- Hangs one shoulder drive of a picking robot under its base plate.
- Datum: on the shoulder axis in the arm's mid-plane; z toward the motor, y up, x to the robot's centre.
- Reducer: 64 mm pilot; its 86 mm flange seats at z = 54.5, facing the arm; eight M4 screws on 79 mm, the first 22.5° from x. The arm turns at z below 37; its 6 mm setting pin comes at (x, y) = (-40, 0).
- Motor adapter, 95.4 mm wide, z = 112 to 130, gives off the motor's heat through thermal paste round its edge. Collet screw reached from below at x = -13.5, z = 121.
- Base plate: underside at y = 61, ending at z = 118. M8 bolts at (x, z) = (0, 52), (15, 100), (-33, 52), (-33, 100); 6 mm dowels at (40, 100), (-33, 76); 18 mm cable hole at (41, 48.5).
- Motor cover: starts at z = 146, 116 mm wide, y = -70 to 74, round below; M3 screws at (±52.5, 68) and (±52.5, -12).
- Peak torque 141 N m; IP54; 300 a year.

The reducer needs a true seat and the motor needs a way for its heat, so I mill the housing from a 6061 block. The pilot bore and flange seat are cut in one set-up and so run square to each other.

The end wall is 16.5 mm thick. It holds M4 threads 11.5 mm deep without breaking through to the arm's side. At peak torque each screw's share is 141/0.0395/8 = 446 N, which friction under the flange can carry. The side walls are 10 mm and follow the adapter closely, so that heat crosses only 0.3 mm of thermal paste.

The roof under the base plate is 12 mm, tapped for the M8 bolts. Beyond the plate's edge the housing rises to y = 74, giving the cover a complete face to seal on. A slot in the roof leads the cables up to the plate's hole. Below, an M8 × 1 hole admits the collet's key and is then plugged. A 6 mm hole in the front face takes a setting pin.

The model, in CadQuery:

```python
"""Drive housing. The seat for the base plate, and the reducer's flange, are bedded in flange sealant"""

import cadquery as cq

SHOULDER_R = 125
LEAD = 0.5  # lead-in on bores and spigots
PITCH = {3: 0.5, 4: 0.7, 5: 0.8, 6: 1, 8: 1.25, 12: 1.75}  # ISO 261
TAP_DRILL = {3: 2.5, 4: 3.3, 5: 4.2, 6: 5, 8: 6.8, 12: 10.2}
PLATE_Z = 61
EAR_T1 = 118
HOUSING_BOLTS = [(52, 125), (100, 110), (52, 158), (100, 158)]
HOUSING_DOWELS = [(100, 85), (76, 158)]
DOWEL_D = 6
DOWEL_HOLE = 8.5
HOUSING_Z0, HOUSING_Z1 = 38, 145
HOUSING_HALF, HOUSING_TOP, HOUSING_ROUND_Y, HOUSING_CORNER_R = 58, 74, -12, 10
HOUSING_STEP_Z, HOUSING_EDGE_R = EAR_T1 + 0.5, 3
ZERO_R, ZERO_D, ZERO_DEPTH = 40, 6, 8  # a setting pin through the arm and into the housing holds the arm's tube level: the axis's zero
ROOM_HALF, ROOM_TOP, ROOM_CORNER_R = 48, 49, 11
DUCT_X, DUCT_Z, DUCT_FLOOR, DUCT_R = (22, 51), (41, 86), 42, 6.5  # cable way to the base plate's hole
COVER_SCREWS = [(side * 52.5, y) for y in (68, HOUSING_ROUND_Y) for side in (1, -1)]
COVER_SCREW_DEPTH = 10
REDUCER_PILOT_D = 64
REDUCER_PCD = 79
REDUCER_SCREWS = 8
REDUCER_SEAT_Z = 54.5
REDUCER_SCREW_DEPTH = 11.5
COLLET_Z = 121
COLLET_SCREW_X = -13.5
KEY_PLUG_D = 8


def bore(places, diameter, depth):
    return places.cskHole(diameter, diameter + 2 * LEAD, 90, depth)


def drilled_depth(thread, depth):
    return depth + 3 * PITCH[thread]


def tapped(places, thread, depth):
    return places.cboreHole(TAP_DRILL[thread], thread, depth, drilled_depth(thread, depth))


def d_block(half, top, corner_r, z, height):
    """The drives' outline: flat on top, round below."""
    return (
        cq.Workplane("XY", origin=(0, 0, z))
        .moveTo(-half, HOUSING_ROUND_Y)
        .lineTo(-half, top)
        .lineTo(half, top)
        .lineTo(half, HOUSING_ROUND_Y)
        .threePointArc((0, HOUSING_ROUND_Y - half), (-half, HOUSING_ROUND_Y))
        .close()
        .extrude(height)
        .edges("|Z and >Y")
        .fillet(corner_r)
    )


HOUSING_BOTTOM = HOUSING_ROUND_Y - HOUSING_HALF

wall = PLATE_Z - ROOM_TOP
reducer_seat = cq.Workplane("XY", origin=(0, 0, REDUCER_SEAT_Z))
underside = cq.Workplane(cq.Plane((0, 0, HOUSING_Z0), (1, 0, 0), (0, 0, -1)))
key_side = cq.Workplane("XZ", origin=(0, HOUSING_BOTTOM, 0))
cover_seat = cq.Workplane("XY", origin=(0, 0, HOUSING_Z1))
plate_seat = cq.Workplane("ZX", origin=(0, PLATE_Z, 0))


def seat(points):
    return [(t, SHOULDER_R - r) for t, r in points]


housing = (
    d_block(HOUSING_HALF, HOUSING_TOP, HOUSING_CORNER_R, HOUSING_Z0, HOUSING_Z1 - HOUSING_Z0)
    .faces("<Z")
    .edges()
    .fillet(HOUSING_EDGE_R)
)
# the seat for the base plate
housing = housing.cut(
    cq.Workplane("XY", origin=(0, PLATE_Z, HOUSING_STEP_Z - HOUSING_Z1))
    .box(3 * HOUSING_HALF, HOUSING_TOP, HOUSING_Z1, centered=(True, False, False))
)
housing = housing.cut(d_block(ROOM_HALF, ROOM_TOP, ROOM_CORNER_R, REDUCER_SEAT_Z, HOUSING_Z1))

housing = bore(housing.copyWorkplane(reducer_seat).pushPoints([(0, 0)]), REDUCER_PILOT_D, REDUCER_SEAT_Z)
housing = tapped(
    housing.copyWorkplane(reducer_seat).polarArray(REDUCER_PCD / 2, 180 / REDUCER_SCREWS, 360, REDUCER_SCREWS),
    4,
    REDUCER_SCREW_DEPTH,
)
housing = bore(housing.copyWorkplane(underside).pushPoints([(-ZERO_R, 0)]), ZERO_D, ZERO_DEPTH)
# the line of the collet's key
housing = (
    housing.copyWorkplane(key_side)
    .pushPoints([(COLLET_SCREW_X, COLLET_Z)])
    .hole(KEY_PLUG_D, 2 * (HOUSING_HALF - ROOM_HALF))
)
housing = tapped(housing.copyWorkplane(cover_seat).pushPoints(COVER_SCREWS), 3, COVER_SCREW_DEPTH)
housing = tapped(housing.copyWorkplane(plate_seat).pushPoints(seat(HOUSING_BOLTS)), 8, wall + 3)
housing = bore(housing.copyWorkplane(plate_seat).pushPoints(seat(HOUSING_DOWELS)), DOWEL_D, DOWEL_HOLE)

duct = (
    cq.Workplane("XZ", origin=(sum(DUCT_X) / 2, PLATE_Z, sum(DUCT_Z) / 2))
    .rect(DUCT_X[1] - DUCT_X[0], DUCT_Z[1] - DUCT_Z[0])
    .extrude(PLATE_Z - DUCT_FLOOR)
    .edges("|Y")
    .fillet(DUCT_R)
)
housing = housing.cut(duct)

result = housing
```
